Pan and tilt of a camera head each end in a worm drive. I need the wheel, one part for both axes, 40 a year.

Datum: shaft axis, with z = 0 in the worm's plane.
- Worm: hardened-and-tempered steel, single start, right hand, module 1.25, 16 mm pitch diameter, at 90° to the shaft and 40.6 mm from it. The reduction is 52:1.
- Shaft: 25 mm, with a flat 1 mm deep and 8 mm long, centred at z = −10, facing +y.
- On one axis the wheel is kept between a ring at z = −15 and a circlip at z = +5.
- On the other, a balance spring's 4 mm wire end enters from +z, parallel to the shaft, at x = 19.9, y = 15.1.

Torque: 9 N m continuous, 12 peak, at up to 60°/s. Greased and enclosed. Aim for little backlash.

A steel worm slides on its wheel, so the wheel is phosphor bronze, turned and then hobbed. It has 52 teeth of module 1.25, cut at the worm's lead angle of 4.5°. The pitch diameter is 65 mm, and the teeth stand 0.1 mm further out to meet the 40.6 mm centre distance.

The teeth are throated: they wrap round the worm and touch it along a line. The face is 10 mm wide. At 12 N m the tooth force is 12 / 0.0326 = 368 N, about 72 MPa at the root if one tooth takes it all over its whole face.

A cylindrical wheel needs no exact position along its shaft, but it touches its worm only at a point, and 9 N m presses there with about 1100 MPa, several times what phosphor bronze bears, so the teeth would wear and the backlash grow. These teeth are therefore cut in a plain 67.7 mm blank by a hob of the worm's 16 mm pitch diameter, fed in radially to 40.6 mm centres. 9 N m puts 295 N on the flank; on a line some 8 mm long, where the flank's radius is 11 mm, that is about 300 MPa, which greased phosphor bronze bears at this low speed.

The middle of the rim must be set to the worm's plane within 0.1 mm. On the spring's axis the wheel slides on its shaft until the set screw is tightened. On the other, ring and circlip fix it, so I ask the designer of the worm's bracket to have that shimmed to the wheel. The teeth are thinned by 0.04 mm for running play.

A hub, 38 mm in diameter and 10 mm long, fills the space down to z = −15. An M6 set screw in its middle presses on the shaft's flat.

The spring's hole is 4.2 mm, 25 mm from the axis, with 3.9 mm of metal to both hub and tooth roots. Both wheels get it, so they stay alike.

The model, in build123d:

```python
"""Worm wheel. Throated teeth, hobbed to the worm's own form"""

from math import atan2, cos, degrees, hypot, pi, radians, sin, sqrt, tan
from build123d import *

B6005 = (25, 47, 12, 32)
WORM_MODULE, WORM_D, WHEEL_TEETH, WORM_WHEEL_W, WORM_WHEEL_HUB = 1.25, 16, 52, 10, (38, 10)  # greased
LEAD_ANGLE = degrees(atan2(WORM_MODULE, WORM_D))
WORM_WHEEL_R = WORM_MODULE * WHEEL_TEETH / 2 / cos(radians(LEAD_ANGLE))
WORM_CENTRES = WORM_D / 2 + WORM_WHEEL_R
WORM_PLAY = 0.04
BALANCE_WIRE = 4
BALANCE_R = 17
BALANCE_TURN = 2400
BALANCE_HOOK_R = 25
BALANCE_RISE = 20


def chamfered(points):
    """Corners of a polygon; a third number breaks that corner by so much."""
    out = []
    for before, here, after in zip([points[-1], *points], points, [*points[1:], points[0]]):
        if len(here) == 2:
            out.append(tuple(here))
            continue
        for other in (before, after):
            share = here[2] / hypot(other[0] - here[0], other[1] - here[1])
            out.append((here[0] + (other[0] - here[0]) * share, here[1] + (other[1] - here[1]) * share))
    return out


def half_section(points):
    """The face that is revolved about z, from (radius, z) corners."""
    return Face(Wire.make_polygon([(r, 0, z) for r, z in chamfered(points)]))


def level(z, up=1):
    """A plane at that height that faces up or down; facing down, its y is reversed."""
    return Plane((0, 0, z), (1, 0, 0), (0, 0, up))


def facing(origin, way, x_dir=None):
    return Plane(origin, x_dir or ((0, 1, 0) if abs(way[0]) > 0.9 else (1, 0, 0)), way)


def sink(plane, points, section):
    cutter = Solid.revolve(half_section(section), 360, Axis.Z)
    add([cutter.moved(plane.location * Pos(x, y)) for x, y in points], mode=Mode.SUBTRACT)


def holes(plane, points, d, depth):
    """Plain holes into the face that the plane lies on; a through thread is one at its major diameter."""
    sink(plane, points, [(0, 0), (d / 2, 0), (d / 2, -depth), (0, -depth)])


def hobbed(z, h, side):
    """The point of the wheel's flank that the hob's thread cuts at height z, and at h from the hob's axis. There their common normal meets the pitch point."""
    r, pitch_r, slant = hypot(h, z), WORM_MODULE * WHEEL_TEETH / 2, side * tan(radians(20))
    along = WORM_MODULE / 2 * atan2(z, h) + side * (pi * WORM_MODULE / 2 + WORM_PLAY) / 2 - slant * (r - WORM_D / 2)
    touch = (h - WORM_CENTRES + pitch_r) / (WORM_MODULE / 2 * z / r ** 2 + slant * h / r)
    return *swung((WORM_CENTRES - h, touch), (0, 0), degrees((along - touch) / pitch_r)), z


def hobbed_gap():
    """The gap between two throated teeth, centred on +x and deepest in the worm's plane."""
    sections = []
    for z in [0.18 * WORM_WHEEL_W * k for k in range(-3, 4)]:
        root, top = sqrt((WORM_D / 2 + 1.25 * WORM_MODULE) ** 2 - z ** 2), WORM_D / 2 - WORM_MODULE  # from the hob's axis
        low, high = ([hobbed(z, h, side) for h in (root, (root + top) / 2, top)] for side in (-1, 1))
        middle = (WORM_CENTRES - root, WORM_MODULE / 2 * atan2(z, root), z)
        sections.append(Wire([Edge.make_spline(low[::-1]), Edge.make_spline([low[0], middle, high[0]]), Edge.make_spline(high), Edge.make_line(high[-1], low[-1])]))
    return Solid.make_loft(sections)


Y = (0, 1, 0)


def swung(point, pivot, angle):
    x, z, a = point[0] - pivot[0], point[1] - pivot[1], radians(angle)
    return pivot[0] + x * cos(a) - z * sin(a), pivot[1] + x * sin(a) + z * cos(a)


HEAD_SHAFT = B6005[0]
WHEEL_HUB_Z = -WORM_WHEEL_W / 2 - WORM_WHEEL_HUB[1]
SET_SCREW_Z = WHEEL_HUB_Z + WORM_WHEEL_HUB[1] / 2
HOOK_LEG = sqrt(BALANCE_HOOK_R ** 2 - BALANCE_R ** 2)
BALANCE_HOOK = swung((HOOK_LEG, BALANCE_R), (0, 0), -BALANCE_RISE - BALANCE_TURN)
WHEEL_HOOK = (-BALANCE_HOOK[0], BALANCE_HOOK[1])
WORM_WHEEL_TIP = WORM_WHEEL_R + WORM_MODULE
WORM_WHEEL_BLANK = [(HEAD_SHAFT / 2 + 0.01, WHEEL_HUB_Z, 0.4), (WORM_WHEEL_HUB[0] / 2, WHEEL_HUB_Z, 0.4), (WORM_WHEEL_HUB[0] / 2, -WORM_WHEEL_W / 2), (WORM_WHEEL_TIP, -WORM_WHEEL_W / 2), (WORM_WHEEL_TIP, WORM_WHEEL_W / 2), (HEAD_SHAFT / 2 + 0.01, WORM_WHEEL_W / 2, 0.4)]

gap = hobbed_gap()
with BuildPart() as wheel:
    revolve(half_section(WORM_WHEEL_BLANK), Axis.Z)
    add([gap.moved(Rot(0, 0, 360 * (k + 0.5) / WHEEL_TEETH)) for k in range(WHEEL_TEETH)], mode=Mode.SUBTRACT)  # a tooth stays centred on +x
    holes(facing((0, WORM_WHEEL_HUB[0] / 2, SET_SCREW_Z), Y), [(0, 0)], 6, WORM_WHEEL_HUB[0] / 2)
    holes(level(WORM_WHEEL_W / 2), [WHEEL_HOOK], BALANCE_WIRE + 0.2, WORM_WHEEL_W)  # on the tilt wheel, the balance spring hooks in here

result = wheel.part
```
